- Takes 1,750 N m from a winch's worm wheel, through the freely turning drum, to a sliding clutch beyond it.
- x=0 is midway between the drum's flanges, + toward the wheel.
- Wheel: x=161 to 201, bore Ø40, pressed on from the clutch end; four 10 mm square keys, 36 long; recess Ø45×3 in its outer face. Thrust 5 kN toward +x.
- Clutch: bore Ø40, working between x=−149 and −196.5 on two opposite 10 mm square keys, 50 long.
- Drum's washer, bore Ø40.5: x=−142 to −145, stopped by the ends of the clutch's keys.
- Fixed bushings, bore about 40.06: x=201.5 to 225.5, 131 to 159, −197.5 to −221.5. Drum bushings, bore 40.03: 94 to 118, −118 to −142. Seal lip Ø40 near x=128.
- Blind bores end at x=−222.5 and 226.5.
- Rope pull 35.6 kN anywhere along the drum, while turning; 2,000 pulls.
- 1,000 a year.

Bending decides this shaft. With the rope at the clutch end, the outer bushing carries about 27 kN. At the clutch's key seats, 59.5 mm away, that makes 1.6 kN m, or about 340 MPa over the cut section, with 160 MPa of torsion on top. I use 42CrMo4, turned, milled, hardened and ground. It doesn't yield, but its life is finite: I estimate at least 6,600 pulls, still to be tested.

The running diameter is 39.9 mm, for 0.13 to 0.16 mm of clearance in the bushings. Only the wheel's seat is raised, to 40.08 mm, so the wheel slides freely along the shaft and grips at the end. A Ø44 collar, 3 mm wide, stops it and fills the recess in its hub.

All key seats have round ends, so the keys can't creep along the shaft. Both ends are chamfered to enter the bushings, and have centre holes for grinding.

The model, in FreeCAD:

```python
"""Drum shaft, along Z: z here is the brief's x."""

import FreeCAD as App
import Part
from FreeCAD import Vector

DRUM_GAP = 2
DRUM_W = 258
FLANGE_T = 10
DRUM_END = DRUM_W / 2 + FLANGE_T
SHAFT_D, RUN_FIT, PRESS_FIT = 40, 0.1, 0.08
BUSH_L = 24
BUSH_FLANGE_T = 3
DRUM_WASHER_T = 3
KEY_W = 10
WHEEL_KEY_L = 36
CLUTCH_KEY_L = 50
COLLAR_D, COLLAR_T = 44, 3  # the wheel is pressed up to it
CENTRE_R, CENTRE_L = 2.3, 4  # 60 degree centre holes
HUB_W = 40
CASE_HALF = 40
WORM_X = DRUM_END + DRUM_GAP + CASE_HALF
WHEEL_KEY_X = WORM_X - COLLAR_T / 2
CLUTCH_KEY_X = -DRUM_END - BUSH_FLANGE_T - DRUM_WASHER_T - CLUTCH_KEY_L / 2
SHELL_X = -DRUM_END - DRUM_GAP
SHELL_BOSS = 59.5
SHAFT_ENDS = (SHELL_X - SHELL_BOSS + BUSH_FLANGE_T - BUSH_L, WORM_X + HUB_W / 2 + BUSH_L)


def key_seat(length, width, depth):
    """A round-ended bar along Z that rises from x = 0."""
    w, s = width / 2, (length - width) / 2
    outline = Part.Wire([
        Part.LineSegment(Vector(0, w, -s), Vector(0, w, s)).toShape(),
        Part.Arc(Vector(0, w, s), Vector(0, 0, s + w), Vector(0, -w, s)).toShape(),
        Part.LineSegment(Vector(0, -w, s), Vector(0, -w, -s)).toShape(),
        Part.Arc(Vector(0, -w, -s), Vector(0, 0, -s - w), Vector(0, w, -s)).toShape(),
    ])
    return Part.Face(outline).extrude(Vector(depth, 0, 0))


(a, b), r, seat = SHAFT_ENDS, (SHAFT_D - RUN_FIT) / 2, (SHAFT_D + PRESS_FIT) / 2
left, right = WORM_X - HUB_W / 2, WORM_X + HUB_W / 2
profile = [(0, a + CENTRE_L), (CENTRE_R, a), (r - 1.5, a), (r, a + 1.5), (r, left), (seat, left), (seat, right - COLLAR_T),
           (COLLAR_D / 2, right - COLLAR_T), (COLLAR_D / 2, right), (r, right), (r, b - 1.5), (r - 1.5, b), (CENTRE_R, b), (0, b - CENTRE_L)]
points = [Vector(x, 0, z) for x, z in profile]
shaft = Part.Face(Part.makePolygon(points + points[:1])).revolve(Vector(0, 0, 0), Vector(0, 0, 1), 360)
for at, length, count in ((WHEEL_KEY_X, WHEEL_KEY_L, 4), (CLUTCH_KEY_X, CLUTCH_KEY_L, 2)):
    bar = key_seat(length, KEY_W, KEY_W).translated(Vector((SHAFT_D - KEY_W) / 2, 0, at))
    for i in range(count):
        shaft = shaft.cut(bar.rotated(Vector(0, 0, 0), Vector(0, 0, 1), 90 + i * 360 / count))

result = shaft
Part.show(result)
```
